This piece and its twin, closed at z = 0, make the gear frame of a toy's reducer. Children watch the gears through it.

Measure from the node's centre, with x along the 2 mm input and output shafts. Their gears' hubs end at x = -8.5 and +8.5. Two gear clusters run on fixed 2 mm pins at y = ±4.98, z = 8.62. Their hubs are 3.9 mm across and reach x = ±10.3, and their wheels are 15.7 mm across. The cluster at y = -4.98 has a 6.3 mm pinion that ends at x = 8.5. The pins go in after the clusters, from +x. Their tips end at x = -14, and their 3 mm heads fill x = 12.4 to 16.

The surrounding node has a 9.6 mm bore along z from 23 mm out. Its cross walls, from 16.2 to 17.8 on both sides, are slotted 1.7 wide and 2.5 high at y = ±4.6. Its sloping inner walls leave x = ±12.6 at y = ±5.5, z = 18.2.

The highest tooth load is 3.1 N, at the output. Volume: 40,000 pieces.

Clear PC keeps the gears in view. Two equal halves need one injection mould, drawn along z, with two slides for the pin holes.

The wheels reach z = 8.62 + 7.85 = 16.5, so the back starts at 16.8. It joins two cross walls, 1.7 mm thick, whose inner faces, with their draft, stand about 10.6 from the centre at the hubs' height and leave the hubs nearly 0.3 mm at each end.

The shafts' gears end sooner, at 8.5. A rib on each wall therefore brings the bearing in to 8.7, and with the shelf outside the wall it is 7.3 mm long. The rib's draft brings it to 8.6 beside the pinion that ends at 8.5, so toward +x that cluster has only 0.1 mm before its teeth rub on the rib. In the toy x points up, and the cluster's weight draws it away.

Nests with 0.2 mm of room hold the clusters' hubs in line while the pins go in. The pins' holes are 2.06 mm.

On each shelf a 2 mm dowel and a hole for the twin's dowel align the halves, and keys enter the node's slots. A stub in the 9.6 mm bore locates the frame.

The part in CadQuery (millimetres):

```python
"""Reducer cage. The clusters' hubs are laid into nests, which hold them in line for their pins."""

from math import cos, radians, sin, tan
import cadquery as cq

PORT_BORE = 9.6
WALL, DRAFT, RIB_DRAFT, LEAD = 1.5, 1, 0.6, 0.4
PLAY = 0.2  # running clearance and end play
FIT = 0.1  # clearance of keys, dowels and the gears' bearings
FACE = 24.5
BEARING_AT, BEARING_T = 17, 1.6
KEY_Y, KEY_W, KEY_H, KEY_L = 4.6, 1.6, 2.5, 1.5  # keys in the slots of the node's cross walls keep the frame from turning
TRUNNION_D, TRUNNION_BORE, TRUNNION_END, TRUNNION_RIB = 10.6, 7, 29, 1.4
SHAFT_D = 2
BEARING_D = SHAFT_D + FIT
MODULE = 0.5
PINION_TEETH = 10
WHEEL_TEETH = 30
CENTRES = MODULE * (PINION_TEETH + WHEEL_TEETH) / 2 - FIT / 2  # a little close; with all play taken up, the contact ratio is still 1.2
FIRST_BEARING = 60
LAY_X, LAY_Y = CENTRES * cos(radians(FIRST_BEARING)), CENTRES * sin(radians(FIRST_BEARING))
GEAR_HUB_D = 3.9
CAGE_IN, CAGE_WALL, CAGE_BACK, CAGE_TOP = 10.5, 1.7, 16.8, 18.2
CAGE_W = 18
CAGE_KNEE = 10.5
CAGE_BACK_W = 11
NOSE_IN, NOSE_W, SHELF_W, SHELF_END = 8.7, 4, 14, BEARING_AT - BEARING_T / 2 - PLAY  # a centre shaft's bearing runs from its gear to the shelf's end
DOWEL_D, DOWEL_L, DOWEL_AT, NEST_T = 2, 2.2, 14, 1.4
PIN_SEAT_D = SHAFT_D + 0.06
LAY_SHOULDER = CAGE_IN + CAGE_WALL + PLAY
TAPER = 2 * tan(radians(RIB_DRAFT))


def turned(points):
    """A round solid about z from its half section."""
    return cq.Workplane("XZ").polyline(points).close().revolve(360, (0, 0, 0), (0, 1, 0))


def tapered(d, z0, z1, draft=RIB_DRAFT):
    """A round boss or core along z, d across at z0 and narrower toward z1."""
    end = d / 2 - abs(z1 - z0) * tan(radians(draft))
    return turned([(0, z0), (d / 2, z0), (end, z1), (0, z1)])


def slab(length, width, z0, z1, x=0, y=0, draft=DRAFT):
    """A rib, pad or pocket along z, full size at z0 and smaller toward z1."""
    way, height = 1 if z1 > z0 else -1, abs(z1 - z0)
    inset = height * tan(radians(draft))
    plane = cq.Plane(origin=(x, y, z0), xDir=(1, 0, 0), normal=(0, -way, 0))
    return cq.Workplane(plane).wedge(
        length, height, width, inset, inset, length - inset, width - inset, centered=(True, False, True)
    )


def bore(d, mouth, floor, lead=LEAD):
    """A round seat along z, d across at its mouth, with a lead-in."""
    way = 1 if floor > mouth else -1
    return turned([(0, mouth), (d / 2 + lead, mouth), (d / 2, mouth + way * lead), (d / 2, floor), (0, floor)])


def spigot(d, root, tip, lead=LEAD, taper=0):
    """A round seat's mate along z, d across at its root, with a lead-in."""
    way, end = 1 if tip > root else -1, (d - taper * (abs(tip - root) - lead)) / 2
    return turned([(0, root), (d / 2, root), (end, tip - way * lead), (end - lead, tip), (0, tip)])


def keys(root, tip):
    """Two keys along x that lie in the slots of the node's cross wall."""
    pair = [slab(abs(tip - root), KEY_W, 0, KEY_H, (root + tip) / 2, y, draft=RIB_DRAFT) for y in (KEY_Y, -KEY_Y)]
    return pair[0].union(pair[1]).edges("|X and >Z").chamfer(0.3)


def trunnion(root):
    """Slips into the node's bore along z and locates the frame; three ribs stiffen its hollow."""
    return tapered(TRUNNION_D, root, FACE - WALL).union(
        spigot(PORT_BORE - FIT, FACE - WALL, TRUNNION_END, taper=TAPER)
    )


def trunnion_hollow(floor):
    hollow = tapered(TRUNNION_BORE, TRUNNION_END, floor)
    rib = slab(TRUNNION_BORE, TRUNNION_RIB, floor, TRUNNION_END, x=(TRUNNION_BORE - TRUNNION_RIB / 2) / 2, draft=RIB_DRAFT)
    for a in (0, 120, 240):
        hollow = hollow.cut(rib.rotate((0, 0, 0), (0, 0, 1), a))
    return hollow


def cage_section(width):
    side = [(width / 2, 0), (width / 2 - 0.5, CAGE_KNEE), (CAGE_BACK_W / 2, CAGE_TOP)]
    return (
        cq.Workplane("YZ")
        .polyline(side + [(-y, z) for y, z in side[::-1]])
        .close()
        .extrude(FACE, both=True)
    )


def cage(width, low_in):
    """Half a gear frame: two cross walls on a back. Outside each wall a shelf carries the keys, a dowel and the hole for the other half's."""
    low_out, high_out, lean = low_in - CAGE_WALL, CAGE_IN + CAGE_WALL, CAGE_TOP * tan(radians(RIB_DRAFT))
    frame = (
        cq.Workplane("XZ")
        .polyline([
            (low_out - lean, 0), (low_in - lean, 0), (low_in, CAGE_BACK), (CAGE_IN, CAGE_BACK),
            (CAGE_IN + lean, 0), (high_out + lean, 0), (high_out, CAGE_TOP), (low_out, CAGE_TOP),
        ])
        .close()
        .extrude(width, both=True)
        .intersect(cage_section(width))
        .union(trunnion(CAGE_TOP))
        .cut(trunnion_hollow(CAGE_TOP))
    )
    for way, wall in ((1, high_out), (-1, low_out)):
        frame = (
            frame
            .union(slab(SHELF_END - way * wall, SHELF_W, 0, KEY_H, x=(way * SHELF_END + wall) / 2))
            .union(keys(way * (SHELF_END - LEAD), way * (SHELF_END + KEY_L)))
            .union(spigot(DOWEL_D, 0, -DOWEL_L, 0.3).translate((way * DOWEL_AT, KEY_Y, 0)))
            .cut(bore(DOWEL_D + FIT, 0, KEY_H, PLAY).translate((way * DOWEL_AT, -KEY_Y, 0)))
        )
    return frame


def cage_nose(way):
    """A rib down the inside of a wall, which brings a centre shaft's bearing up to its gear."""
    root = CAGE_IN + CAGE_WALL / 2
    return slab(root - NOSE_IN, NOSE_W, 0, (CAGE_BACK + CAGE_TOP) / 2, x=way * (root + NOSE_IN) / 2, draft=-RIB_DRAFT)


lay_pins = [(y, LAY_Y) for y in (LAY_X, -LAY_X)]
hubs = cq.Workplane("YZ").pushPoints(lay_pins).circle(GEAR_HUB_D / 2 + PLAY).extrude(FACE, both=True)
shaft = cq.Workplane("YZ").circle(BEARING_D / 2).extrude(FACE, both=True)
pins = cq.Workplane("YZ").pushPoints(lay_pins).circle(PIN_SEAT_D / 2).extrude(FACE, both=True)

frame = cage(CAGE_W, -CAGE_IN)
for way in (1, -1):
    nest = slab(2 * NEST_T, CAGE_W, CAGE_BACK, LAY_Y, x=way * CAGE_IN, draft=RIB_DRAFT)
    frame = frame.union(nest.intersect(cage_section(CAGE_W)).cut(hubs))
for way in (1, -1):
    frame = frame.union(cage_nose(way))
frame = frame.cut(shaft).cut(pins)
for y, z in lay_pins:
    seat = bore(PIN_SEAT_D, LAY_SHOULDER, CAGE_IN, LEAD).rotate((0, 0, 0), (0, 1, 0), 90)
    frame = frame.cut(seat.translate((0, y, z)))

result = frame
```
